- Closes the upper end of a gas strut, guides its rod and seals it. The strut stands rod up and helps a robot's shoulder lift.
- Datum: the barrel's end face. The barrel has an M85×2 thread for 26 mm, a 4 mm relief, then an 80 mm bore; its outside is 96 mm.
- Rod: 45 mm, chromed, stroke up to 257 mm at every arm movement.
- A cap on the rod comes down to 17 mm above the datum. A dust sleeve with a 100 mm bore slides over the barrel.
- A piston on the rod's lower end comes up to 54 mm below the datum.
- Nitrogen at 180 to 232 bar in normal use, 320 bar at worst; a disc bursts at 450 bar.
- Rod and seals must stay lubricated in this position, where oil in the barrel would lie at the far end.
- Dusty air up to 45 °C.
- 200 a year.

With the rod upward, oil in the barrel never reaches the seals, so this part carries its own. A room 66 mm across and 12 mm long, turned between the two rod seals, holds 22 ml. Two M5 plugs in the top fill and vent it.

Cast phosphor bronze is a good bearing for the chromed rod, and every feature is round, so it is turned from tube. Spanner holes and oil ways are drilled afterwards.

At 320 bar the gas pushes on 3436 mm² with 110 kN. The thread's 20 mm hold that at about 41 MPa of shear. An O-ring with a back-up ring, 40 mm down, keeps gas off the thread.

The land between the outer rod seal and the wiper is 4.5 mm thick. If the oil room reaches gas pressure, it bends at 6 × 32 × 4² / 2 / 4.5² = 76 MPa.

An 8 mm flange, 96 mm across, seats on the barrel and passes inside the sleeve.

CAD program (build123d, mm):

```python
"""Gland. z runs up the strut from the pin at its lower end; the barrel's end face, the datum, lies at z = 574."""

import math
from itertools import groupby
from typing import NamedTuple
from build123d import *

FACE_MARGIN, FACE_CORNER, FACE_CLEAR = 4, 10, 4  # a pad is milled so far past its edge, with corners of this radius, and so high
LEAD = 0.8  # lead-in of bores and spigots
PITCH = {3: 0.5, 4: 0.7, 5: 0.8, 6: 1, 8: 1.25, 10: 1.5, 12: 1.75, 16: 2, 20: 2.5, 24: 3, 30: 2, 36: 2, 85: 2}
DRILL_POINT = 118


def up(z, x=0, y=0):
    return Plane((x, y, z), x_dir=(1, 0, 0), z_dir=(0, 0, 1))


def down(z, x=0, y=0):
    return Plane((x, y, z), x_dir=(1, 0, 0), z_dir=(0, 0, -1))


def polar(radius, angle, centre=(0, 0)):
    return (centre[0] + radius * math.cos(math.radians(angle)), centre[1] + radius * math.sin(math.radians(angle)))


def ring(circle, count, start=None, skip=()):
    """Points on a bolt circle; the first lies half a step off the x axis unless start says otherwise."""
    start = 180 / count if start is None else start
    return tuple(polar(circle / 2, start + 360 * k / count) for k in range(count) if k not in skip)


class Facing(NamedTuple):
    """A pad that is milled flat: round (one size) or oblong (two)."""
    face: Plane
    size: tuple


class Bore(NamedTuple):
    """A round seat with a flat floor, sunk from a face."""
    face: Plane
    d: float
    depth: float
    lead: float = LEAD


class Holes(NamedTuple):
    """Drilled holes; flat ones are counterbores, reamed ones take pins."""
    face: Plane
    d: float
    depth: float
    at: tuple = ((0, 0),)
    kind: str = "through"  # or "blind", "flat", "reamed"


class Threads(NamedTuple):
    """Tapped holes; blind ones are drilled three pitches deeper."""
    face: Plane
    size: int
    depth: float
    at: tuple = ((0, 0),)
    through: bool = False


class Turned(NamedTuple):
    """A stepped round piece about z: from start, each (diameter, z) runs up to that z. Grooves are (floor, from, to), threads (size, from, to, male)."""
    start: float
    outside: tuple
    inside: tuple = ()
    grooves: tuple = ()
    threads: tuple = ()


STRUT_LEAST = 690
FOOT_TOP = 85
HEAD_DROP = 92
BARREL_D, BARREL_BORE, BARREL_THREAD, BARREL_THREAD_LENGTH, RELIEF = 96, 80, 85, 24, 4
CAP_LIP, CAP_SPIGOT, CAP_SEAL, BACK_UP = 8, 50, (74, 3.5), 1.3  # each O-ring has a back-up ring of that width on its dry side
ROD_D = 45
ROD_SEAL = (45, 53, 6.3)
WIPER = (44.4, 53, 4)
SPANNER_HOLES = ring(72, 2)
OIL_ROOM, OIL_PLUG, OIL_PLUGS, OIL_WAY = (66, 12), 5, ring(62, 2, 0), 3  # in the gland, between the two rod seals; it is filled through one plug and vented through the other
GLAND_TOP = STRUT_LEAST - HEAD_DROP - 2 * CAP_LIP
BARREL_TO = GLAND_TOP - CAP_LIP


def spun(points):
    """A solid of revolution about z from (radius, z) points."""
    with BuildPart() as part:
        with BuildSketch(Plane.XZ):
            Polygon(*points, align=None)
        revolve(axis=Axis.Z)
    return part.part


def cutter(feature):
    """The room that a machined feature clears, with its face at z = 0."""
    if isinstance(feature, Facing):
        if len(feature.size) == 1:
            r = feature.size[0] / 2 + FACE_MARGIN
            return spun([(0, 0), (r, 0), (r, FACE_CLEAR), (0, FACE_CLEAR)])
        with BuildPart() as room:
            block(Plane.XY, *(side + 2 * FACE_MARGIN for side in feature.size), FACE_CLEAR, FACE_CORNER)
        return room.part
    tip = 1 / math.tan(math.radians(DRILL_POINT / 2))
    if isinstance(feature, Bore):
        r, c = feature.d / 2, feature.lead
        return spun([(0, 1), (r + c, 1), *([(r + c, 0), (r, -c)] if c else []), (r, -feature.depth), (0, -feature.depth)])
    if isinstance(feature, Threads):
        r, pitch = feature.size / 2, PITCH[feature.size]
        core, deep = r - pitch / 2, feature.depth + 3 * pitch
        tip *= 2 * core <= 25  # larger drills end flat
        floor = [(r, -feature.depth - 3), (0, -feature.depth - 3)] if feature.through else [(r, -feature.depth), (core, -feature.depth), (core, -deep), (0, -deep - core * tip)]
        return spun([(0, 1), (r, 1), *floor])
    r, depth = feature.d / 2, feature.depth + (feature.kind == "through")
    return spun([(0, 1), (r, 1), (r, -depth), (0, -depth - r * tip * (feature.kind in ("blind", "reamed")))])


def machine(*features):
    """Cuts facings, bores, holes and threads into the piece that is being built."""
    for feature in features:
        tool = cutter(feature)
        with Locations(*places(feature)):
            add(tool, mode=Mode.SUBTRACT)


def places(feature, lift=0):
    """Where the holes of a feature lie, lift above its face."""
    return [feature.face.location * Pos(x, y, lift) for x, y in getattr(feature, "at", ((0, 0),))]


def drawn(plan, face, height, taper=0, mode=Mode.ADD):
    """Draws a sketch out from a face, narrowing by the taper."""
    with BuildPart() as body:
        extrude(plan, height, taper=taper)
    with Locations(face):
        add(body.part, mode=mode)


def block(face, w, h, height, radius=0, taper=0, mode=Mode.ADD):
    """An oblong boss or room standing on a face; a radius of half its width makes it a slot."""
    with BuildSketch() as plan:
        if radius == min(w, h) / 2:
            SlotOverall(max(w, h), min(w, h), rotation=90 * (h > w))
        elif radius:
            RectangleRounded(w, h, radius)
        else:
            Rectangle(w, h)
    drawn(plan.sketch, face, height, taper, mode)


def turn(points, axis=Plane.XY, mode=Mode.ADD):
    """A turned profile of (radius, height) points about the normal of a plane."""
    body = spun(points)
    with Locations(axis):
        add(body, mode=mode)


def stepped(start, steps, inside=False):
    """The outline of a row of diameters as (radius, z) points, with its outer corners broken."""
    way, points = (1 if inside else -1), []
    for k, (d, end) in enumerate(steps):
        begin = steps[k - 1][1] if k else start
        drops = [way * (steps[n][0] - d) / 2 if 0 <= n < len(steps) else 2 * LEAD for n in (k - 1, k + 1)]
        a, b = (round(min(LEAD, max(drop, 0) / 2, (end - begin) / 4), 1) * bool(d) for drop in drops)
        points += [*([(d / 2 + way * a, begin)] if a else []), (d / 2, begin + a), (d / 2, end - b), *([(d / 2 + way * b, end)] if b else [])]
    return points


def is_inside(piece, groove):
    """Whether a groove is cut from the bore: less metal lies between its floor and that than between its floor and the outside."""
    d, z = groove[0], (groove[1] + groove[2]) / 2
    outer, inner = (next((size for size, end in steps if end > z), 0) for steps in (piece.outside, piece.inside))
    return bool(inner) and d ** 2 - inner ** 2 < outer ** 2 - d ** 2


def lathe(piece, axis=Plane.XY):
    """Adds a turned piece: its outside, less its bores and grooves."""
    end, widest = piece.outside[-1][1], max(d for d, z in piece.outside)
    with BuildPart() as part:
        turn([(0, piece.start), *stepped(piece.start, piece.outside), (0, end)])
        bores = stepped(piece.start, piece.inside, True)
        for solid, run in groupby(bores, lambda point: point[0] == 0):
            if not solid:
                run = list(run)
                turn([(0, run[0][1]), *run, (0, run[-1][1])], mode=Mode.SUBTRACT)
        for groove in piece.grooves:
            (d, low, high), mouth = groove, 0 if is_inside(piece, groove) else widest
            turn([(d / 2, low), (d / 2, high), (mouth, high), (mouth, low)], mode=Mode.SUBTRACT)
    with Locations(axis):
        add(part.part)


def o_ring_groove(d, seal, middle, inside=False):
    """Squeezes the cord by 18 %."""
    cord = seal[1]
    return (round(d + (1 if inside else -1) * 1.64 * cord, 1), middle - round(0.68 * cord, 1), middle + round(0.68 * cord, 1))


def backed_groove(d, seal, middle, way):
    """An O-ring's groove, widened toward that way for a back-up ring."""
    floor, low, high = o_ring_groove(d, seal, middle)
    return floor, low - BACK_UP * (way < 0), high + BACK_UP * (way > 0)


def male_thread(size, tip, shoulder):
    """A thread up to a shoulder, and its relief."""
    end = shoulder + math.copysign(RELIEF, tip - shoulder)
    return (size, *sorted((tip, end)), True), (size - 1.5 * PITCH[size], *sorted((end, shoulder)))


SLIDE_PLAY = 0.08
GLAND_SEAL_Z = BARREL_TO - CAP_SPIGOT + 10
ROD_SEAL_Z = (BARREL_TO - 38, BARREL_TO - 3)
WIPER_Z = GLAND_TOP - 2.5 - WIPER[2]
OIL_TOP = BARREL_TO - 12
GLAND_GROOVE = backed_groove(BARREL_BORE, CAP_SEAL, GLAND_SEAL_Z, 1)
GLAND_THREAD = male_thread(BARREL_THREAD, BARREL_TO - BARREL_THREAD_LENGTH, BARREL_TO)
GLAND = Turned(BARREL_TO - CAP_SPIGOT, ((BARREL_BORE - SLIDE_PLAY, BARREL_TO - BARREL_THREAD_LENGTH), (BARREL_THREAD, BARREL_TO), (BARREL_D, GLAND_TOP)), ((ROD_D, GLAND_TOP),),
               (GLAND_THREAD[1], GLAND_GROOVE, *((ROD_SEAL[1], z - ROD_SEAL[2] - 0.7, z) for z in ROD_SEAL_Z), (OIL_ROOM[0], OIL_TOP - OIL_ROOM[1], OIL_TOP), (WIPER[1], WIPER_Z, WIPER_Z + WIPER[2])), GLAND_THREAD[:1])
PLUG_HOLES, GLAND_HOLES = (Holes(face, 6, 5, SPANNER_HOLES, "blind") for face in (down(FOOT_TOP), up(GLAND_TOP)))  # for a pin spanner
GLAND_OIL_THREADS, GLAND_OIL_WAYS = Threads(up(GLAND_TOP), OIL_PLUG, 8, OIL_PLUGS), Holes(up(GLAND_TOP), OIL_WAY, GLAND_TOP - OIL_TOP, OIL_PLUGS)


def turned(piece, *features):
    with BuildPart() as part:
        lathe(piece)
        machine(*features)
    return part.part


result = turned(GLAND, GLAND_HOLES, GLAND_OIL_THREADS, GLAND_OIL_WAYS)
```
